This line end joins a 1/8 in tube (3.175 mm, 3.25 at most), socket welded at its rear, to a 1/4 in gasket face seal carrying dry pure gas at 378 bar or high vacuum. It presses 0.09 mm into a nickel gasket (11.9 by 5.6 mm) along a 7.85 mm circle; a retainer clips on an 11.4 mm diameter behind that circle, and 4.8 mm behind it a nut pushes forward with up to 7.2 kN, having slid on from the rear with a 9.1 mm back bore and a 12.76 mm thread core. The facing passage is 4.6 mm, 63 cm³/s of gas must stay below 20 m/s, no corner of the bores may hold gas, the weld must lie at least 25 mm behind the nut's seat within 40 mm overall, and 5,000 are needed yearly.

High vacuum and welding point to solid 316L bar, turned in two grips and then electropolished; a casting's pores could leak.

The sealing bead has a 0.8 mm crest radius, so its arc runs at least 0.19 mm below the crest and the 0.09 mm dent never reaches a tool blend. A 12.65 mm collar passes the nut's thread and gives it a 45 mm² seat, which 7.2 kN loads to 160 MPa against 170 MPa yield. The 8.9 mm shank guides the nut and puts the weld 28.5 mm behind that seat, for 33.3 mm overall.

Inside, a 4.6 mm bore runs 18 mm deep, as far as a 3 mm boring bar reaches well, and closes in a ball end that leaves no corner. Hoop stress there is 65 MPa at 378 bar. A 2.3 mm bore continues at 15 m/s and leaves a floor in the 3.28 mm socket, 2.5 mm deep, to stop the tube.

The part in build123d (millimetres):

```python
"""Gland, standing on its socket end at Z = 0, with the sealing crest on top at Z = 33.3."""

from math import cos, radians, sin, tan
from build123d import *

LENGTH = 33.3  # socket end to crest
SHANK_D = 8.9  # face seal 1/4: runs in the nut's 9.1 bore
COLLAR_D = 12.65  # face seal 1/4: passes the nut's 9/16-18 thread
COLLAR_W = 1.6
HEAD_D = 11.4  # face seal 1/4: takes the gasket retainer
HEAD_L = 4.8  # face seal 1/4: from the nut's shoulder to the crest
BACK_CHAMFER = 0.4
FRONT_CHAMFER = 0.25
EDGE_BREAK = 0.1  # no burr on the end edges
ROOT_R = 0.1  # the collar's inside corners, small enough for the nut to seat flat
BEAD_D = 7.85  # face seal 1/4: the crest's circle on the 11.9 x 5.6 gasket
BEAD_H = 0.8
BEAD_R = 0.8
FLANK_ANGLE = radians(45)  # the bead's outer flank, from the face
CONE_ANGLE = radians(40)
BORE_D = 4.6
BORE_DEPTH = 16  # crest to the ball end's centre; within a boring bar's reach
SMALL_BORE_D = 2.3
SOCKET_D = 3.28  # bored weld socket for 1/8 in tube (3.175, 3.25 at most)
SOCKET_DEPTH = 2.5
SHOULDER_Z = LENGTH - HEAD_L
COLLAR_Z = SHOULDER_Z + COLLAR_W
LAND_Z = LENGTH - BEAD_H
BALL_Z = LENGTH - BORE_DEPTH
FLANK_R = BEAD_D / 2 + BEAD_R * sin(FLANK_ANGLE)
FLANK_Z = LENGTH - BEAD_R * (1 - cos(FLANK_ANGLE))
FOOT_R = FLANK_R + (FLANK_Z - LAND_Z) / tan(FLANK_ANGLE)
CONE_R = BEAD_D / 2 - BEAD_R * sin(CONE_ANGLE)
CONE_Z = LENGTH - BEAD_R * (1 - cos(CONE_ANGLE))
THROAT_Z = CONE_Z - (CONE_R - BORE_D / 2) * tan(CONE_ANGLE)
UP = (Align.CENTER, Align.CENTER, Align.MIN)


def ring(part, d, z):
    """The circular edge of diameter d at z."""
    circles = part.edges().filter_by(GeomType.CIRCLE)
    return min(circles, key=lambda edge: abs(edge.radius - d / 2) + abs(edge.arc_center.Z - z))


with BuildPart() as gland:
    # Shank, collar, head, sealing bead and entry cone
    with BuildSketch(Plane.XZ):
        with BuildLine():
            Polyline((0, 0), (SHANK_D / 2, 0), (SHANK_D / 2, SHOULDER_Z),
                     (COLLAR_D / 2, SHOULDER_Z), (COLLAR_D / 2, COLLAR_Z),
                     (HEAD_D / 2, COLLAR_Z), (HEAD_D / 2, LAND_Z),
                     (FOOT_R, LAND_Z), (FLANK_R, FLANK_Z))
            ThreePointArc((FLANK_R, FLANK_Z), (BEAD_D / 2, LENGTH), (CONE_R, CONE_Z))
            Polyline((CONE_R, CONE_Z), (BORE_D / 2, THROAT_Z), (0, THROAT_Z), (0, 0))
        make_face()
    revolve(axis=Axis.Z)

    # Main bore, with a ball end that traps no gas
    with Locations((0, 0, BALL_Z)):
        Cylinder(BORE_D / 2, BORE_DEPTH, align=UP, mode=Mode.SUBTRACT)
        Sphere(BORE_D / 2, mode=Mode.SUBTRACT)

    # Small bore and tube socket, whose flat floor stops the tube
    with Locations(Rotation(180, 0, 0)):
        CounterBoreHole(SMALL_BORE_D / 2, SOCKET_D / 2, SOCKET_DEPTH, BALL_Z)

    chamfer(ring(gland, COLLAR_D, SHOULDER_Z), BACK_CHAMFER)
    chamfer(ring(gland, COLLAR_D, COLLAR_Z), FRONT_CHAMFER)
    chamfer([ring(gland, SHANK_D, 0), ring(gland, SOCKET_D, 0), ring(gland, HEAD_D, LAND_Z)], EDGE_BREAK)
    fillet([ring(gland, SHANK_D, SHOULDER_Z), ring(gland, HEAD_D, COLLAR_Z)], ROOT_R)

result = gland.part
```
